Each leg of a tug's sensor mast is a steel tube of 30 × 2 mm, and it needs a footing on an 8 mm steel foot plate that is bolted to the deck. The leg's end stops 3 mm above the plate. Knocks of 3 g put 441 N on each leg, 1,007 mm above the plate, fore and aft. The tube yields at 355 MPa and has little to spare, so its most heavily bent place must not be weakened. Up to 150 mm above the plate is free for the footing. Legs and plates are joined for good before painting. 240 footings a year.

A leg welded straight to its plate would bend most exactly at the weld, where the heat and the notch cost it strength. So the leg stands in a sleeve 120 mm tall and is welded to it only at the lower end, before the plate goes on. The bending passes into the sleeve by contact over that height, and the most heavily bent place, at the mouth, has no weld.

There the tube sees 441 × 0.887 = 391 N m, or 339 MPa. At the plate, the sleeve takes 441 × 1.007 = 444 N m. With 40 mm outside and 30.1 mm inside, that gives 104 MPa, a level that a weld can bear.

It is thick S235 tube, bored to 30.1 mm so that the leg slides in with little play. The mouth is chamfered inside, which guides the leg in and keeps a sharp edge off the tube, and it is chamfered outside too.

CAD program (build123d, mm):

```python
"""Mast socket."""

from build123d import *

MAST_D = 30
MAST_SOCKET_D, MAST_SOCKET_L = 40, 120


def outline(*corners):
    """A sketch through corners (x, y), or (x, y, radius) where they are rounded."""
    with BuildSketch() as sketch:
        Polygon(*[corner[:2] for corner in corners], align=None)
        for corner in corners:
            if len(corner) == 3:
                fillet(sketch.vertices().sort_by_distance((*corner[:2], 0))[0], corner[2])
    return sketch.sketch


def half_section(*points):
    """Half the section of a round piece, from points (diameter, z)."""
    return Plane.XZ * outline(*[(d / 2, *rest) for d, *rest in points])


bore = MAST_D + 0.1
with BuildPart() as socket:
    revolve(half_section((bore, 0), (MAST_SOCKET_D, 0), (MAST_SOCKET_D, MAST_SOCKET_L - 2), (MAST_SOCKET_D - 4, MAST_SOCKET_L), (bore + 2, MAST_SOCKET_L), (bore, MAST_SOCKET_L - 2)))

result = socket.part
```
